- Hand of a toy robot that holds its handlebar; the same part serves left and right. 100,000 a year.
- Datum: wrist axis; distances outward are from the robot's mid-plane.
- Forearm: inner face 21.6 mm out. Its wrist hole is 3.6 mm wide up to 24.3 mm out, then widens to 4.9 mm up to 25.4 mm. The hand must click in there by thumb pressure and swing about 75 degrees each way.
- Handlebar: parallel to the wrist axis, 9.9 mm away. Its grip is 4.6 mm across, between a shoulder at 14.9 mm and barbs at 20.4 mm.
- No working load. Children take it apart and put it together again.

The snap at the wrist decides this part. A split pin of 3.4 mm with 0.45 mm barbs must squeeze in by 0.35 mm a side to pass the 3.6 mm hole. If it rose from the hand's face, its prongs would be 2.6 mm long: 1.5 × 1.2 × 0.35 / 2.6² = 9 % strain, and ABS would whiten or snap. I sink the pin's root into a 5.6 mm well, which makes the prongs 6.3 mm long and brings the strain to 1.6 %. Openings through the floor under the barbs let plain mould steel form them, without a slide.

The wrist must also come apart again. With square undersides the barbs lock behind the forearm's step, and no pull squeezes the prongs in. So the undersides slope at 45 degrees, from 24.3 mm out at the prong to 24.8 mm out at the barb's edge. To squeeze in a prong of 2.4 mm mean width takes 2300 × 2.4 × 1.2³ × 0.35 / (4 × 6.3³) = 3.3 N. At a friction of 0.3 the slope makes that a pull of 2 × 3.3 × 1.3 / 0.7 = 12 N for both, firm but within a child's strength. The same steel forms the slope.

The claw is a C of 4.7 mm bore and 1 mm wall, open by 140 degrees, with rounded ends. It is 5.2 mm wide and sits between the bar's shoulder and barbs with 0.1 to 0.2 mm at each side. The bar's barbs keep it from sliding off, so children will pull it off sideways, and that sets the opening. At 112 degrees the mouth is too narrow: at 3.7 mm it must spread by 0.43 mm a side, and the free 3.8 mm of each jaw is strained by 1.5 × 1 × 0.43 / 3.8² = 4.5 %. At 140 degrees the mouth is 4.4 mm, still 0.11 mm a side under the grip, and the strain 1.5 × 1 × 0.11 / 3.1² = 1.7 %.

The palm is cored from the inner side. All of it is symmetrical about the wrist-to-grip line, so one mould serves both hands.

The model, in OpenSCAD:

```openscad
// Claw.

$fn = 96;
eps = 0.01;

WALL = 1.5;
THIN = 1.2;  // ribs, bosses and small shells
DRAFT = 1;
FINE = 0.6;  // draft of ribs, bosses and bores
SHUT_OFF = 3;  // draft where the halves of a mould meet
PLAY = 0.2;  // across a running or slip fit
GAP = 0.1;  // between faces that pass each other
LEAD = 0.3;  // lead-in chamfer
// split snap pins; the barbs are no wider than the steel under them
BARB = 0.45;
BARB_H = 1.3;
BARB_W = 1.8;
SPLIT = 1;
WINDOW = 1;  // opening under a barb, for the steel that forms it

WRIST = [-33.4, 39.1];
GRIP = [-41.2, 45.2];
ARM_PIN = 3.4;
ARM_PIN_BORE = 1.4;
ARM_R = 4;
WRIST_CATCH = 24.4;
FORE_Y = 21.6;
CLAW_Y = 15.1;
CLAW_FRONT = 20.3;
CLAW_R = 3.35;
CLAW_GAP = 140;  // the gap lets the claw be pulled off the bar sideways
PALM_W = 5;
CUFF = [2.2, 4.2];
CUFF_H = 0.5;
CUFF_R = 0.8;
GRIP_D = 4.6;

HAND_L = norm(GRIP - WRIST);

function lean(height, angle = DRAFT) = abs(height) * tan(angle);
function polar(r, angle) = [r * cos(angle), r * sin(angle)];

// A rectangular block of the given size at z0, narrowing toward z1.
module pad(size, z0, z1, draft = DRAFT) {
    narrow = 2 * lean(z1 - z0, draft);
    far = [size[0] - narrow, size[1] - narrow];
    low = z1 > z0 ? size : far;
    high = z1 > z0 ? far : size;
    translate([0, 0, min(z0, z1)])
        linear_extrude(height = abs(z1 - z0), scale = [high[0] / low[0], high[1] / low[1]])
            square(low, center = true);
}

// A round boss of diameter d at its root z0, rising to z1.
module peg(d, z0, z1, draft = FINE) {
    translate([0, 0, z0])
        cylinder(h = z1 - z0, r1 = d / 2, r2 = d / 2 - lean(z1 - z0, draft));
}

// The cutter of a hole with its mouth at z0, of diameter d at its end z1.
module bore(d, z0, z1, draft = FINE) {
    up = z1 > z0;
    mouth = d / 2 + lean(z1 - z0, draft);
    translate([0, 0, up ? z0 - eps : z1])
        cylinder(h = abs(z1 - z0) + eps, r1 = up ? mouth : d / 2, r2 = up ? d / 2 : mouth);
}

// A hollow snap pin from z0, split along Y, with barbs on both sides of X that catch at the height given.
module split_pin(d, hole, z0, catch, width = BARB_W, draft = FINE, slit = SPLIT) {
    r = d / 2;
    tip = catch + BARB_H;
    spread = asin(width / 2 / (r + BARB)) - 2;
    root = r + lean(catch - z0, draft) / 2;
    end = root - lean(tip - z0, draft);
    difference() {
        union() {
            rotate_extrude()
                polygon([[0, z0 - eps], [root, z0 - eps], [end, tip - LEAD], [end - LEAD, tip], [0, tip]]);
            // The undersides slope at 45 degrees, so that a firm pull squeezes the prongs in
            for (a = [0, 180])
                rotate([0, 0, a - spread])
                    rotate_extrude(angle = 2 * spread)
                        polygon([[r - 0.4, catch - BARB], [r + BARB, catch + 0.4], [r - 0.4, tip]]);
        }
        pad([slit + lean(tip - z0, draft), 2 * d], tip + eps, z0 + LEAD, draft);
        bore(hole, tip, z0 + LEAD);
    }
}

// The way of the two blades of steel that reach from z0 to the underside of a split pin's barbs.
module barb_windows(d, z0, catch, width = BARB_W) {
    inward = lean(catch - z0, FINE);
    outward = lean(catch - z0, SHUT_OFF);
    intersection() {
        rotate_extrude()
            polygon([
                [d / 2 - 1.7 * inward, z0 - eps],
                [d / 2 + WINDOW, z0 - eps],
                [d / 2 + WINDOW - outward, catch],
                [d / 2 - 0.7 * inward, catch]
            ]);
        pad([3 * d, width + 2 * outward], z0 - eps, catch, SHUT_OFF);
    }
}

// The opening of the claw, whose sides lean back with the draft.
module claw_gap() {
    translate([HAND_L, 0, CLAW_Y])
        multmatrix([
            [1, 0, -tan(FINE) / sin(CLAW_GAP / 2), 0],
            [0, 1, 0, 0],
            [0, 0, 1, 0],
            [0, 0, 0, 1]
        ])
            translate([0, 0, -eps])
                linear_extrude(height = CLAW_FRONT - CLAW_Y + 2 * eps)
                    // The triangle's far side must lie outside the claw
                    polygon([[0, 0], polar(3 * CLAW_R, -CLAW_GAP / 2), polar(3 * CLAW_R, CLAW_GAP / 2)]);
}

module hand() {
    grip_r = (GRIP_D + GAP) / 2;
    peg(2 * ARM_R, CLAW_Y, FORE_Y - GAP);
    difference() {
        union() {
            translate([HAND_L / 2, 0, 0])
                pad([HAND_L, PALM_W], CLAW_Y, CLAW_FRONT, FINE);
            translate([HAND_L, 0, 0])
                peg(2 * CLAW_R, CLAW_Y, CLAW_FRONT);
        }
        claw_gap();
        translate([HAND_L, 0, 0])
            bore(2 * grip_r, CLAW_FRONT, CLAW_Y - eps);
    }
    // Rounded tips
    for (a = [-CLAW_GAP / 2, CLAW_GAP / 2])
        translate([HAND_L, 0, 0])
            translate(polar((CLAW_R + grip_r) / 2, a))
                peg(CLAW_R - grip_r - 0.02, CLAW_Y, CLAW_FRONT);
}

// A cuff stands between the palm and the claw
module cuff() {
    translate([HAND_L - CLAW_R - CUFF[0] / 2 + LEAD, 0, 0])
        hull()
            for (x = [-1, 1], y = [-1, 1])
                translate([x * (CUFF[0] / 2 - CUFF_R), y * (CUFF[1] / 2 - CUFF_R), 0])
                    peg(2 * CUFF_R, CLAW_FRONT - eps, CLAW_FRONT + CUFF_H, DRAFT);
}

// Cored from the inner side
module core() {
    x0 = ARM_R + 0.4;
    x1 = HAND_L - CLAW_R - 0.2;
    translate([(x0 + x1) / 2, 0, 0])
        pad([x1 - x0, PALM_W - 2 * THIN], CLAW_Y - eps, CLAW_FRONT - WALL);
}

module claw() {
    floor_z = CLAW_Y + WALL;
    difference() {
        union() {
            difference() {
                union() {
                    hand();
                    cuff();
                }
                core();
                bore(ARM_PIN + 2 * WINDOW + LEAD, CLAW_Y, floor_z);
                bore(ARM_PIN + 2 * WINDOW + PLAY, FORE_Y - GAP, floor_z + THIN);
            }
            // The pin rises from the floor of a well, so that its prongs are long enough to spring
            split_pin(ARM_PIN, ARM_PIN_BORE, floor_z + THIN, WRIST_CATCH);
        }
        barb_windows(ARM_PIN, floor_z, WRIST_CATCH - GAP);  // up to where the barbs' slope begins
    }
}

claw();
```
